A helicopter's light canopy needs a firm point on each side of the nose to be fastened to. The part stands square on the airframe's outer face, where an M3 screw comes through a 3.2 mm hole and reaches 6 mm beyond. Its free end lies 31 mm out and meets an 11 mm rubber grommet in the canopy; a thumb screw, M3 again, passes the grommet and also reaches 6 mm in. The canopy weighs about 0.3 kg and has four such points, so a 3 g landing brings only 2 to 3 N to each. It comes off by hand before every flight, and 120 parts are needed a year.

With 3 N at 31 mm the bending is under 0.1 N m, so strength doesn't choose the size; the threads and the grommet do. A 7 mm round bar of 6061 leaves 2 mm of wall round an M3 thread, and its end gives the grommet a flat seat.

The bar is faced to 31 mm, then drilled and tapped at both ends. Each thread is 10 mm deep for the 6 mm that a screw reaches, so neither screw can bottom before it clamps. Eleven millimetres stay solid in the middle, and the two screws never meet.

Both ends are alike, with a 0.3 mm chamfer, so the post can't be fitted the wrong way round.

The part in OpenSCAD (millimetres):

```openscad
// Front canopy post.

$fn = 96;

eps = 0.01;
lead_in = 0.3;
gap = 60;
frame_t = 2;
outside = gap / 2 + frame_t;
post_d = 7;
post_end = 63;  // x of the end

bore_d = 3;
bore_depth = 10;

d = post_d;
length = post_end - outside;

// A cylinder on the z axis with both rims chamfered.
module post() {
    rotate_extrude()
        polygon([
            [0, 0],
            [d / 2 - lead_in, 0],
            [d / 2, lead_in],
            [d / 2, length - lead_in],
            [d / 2 - lead_in, length],
            [0, length]
        ]);
}

difference() {
    post();
    translate([0, 0, -eps])
        cylinder(d = bore_d, h = bore_depth + eps);
    translate([0, 0, length - bore_depth])
        cylinder(d = bore_d, h = bore_depth + eps);
}
```
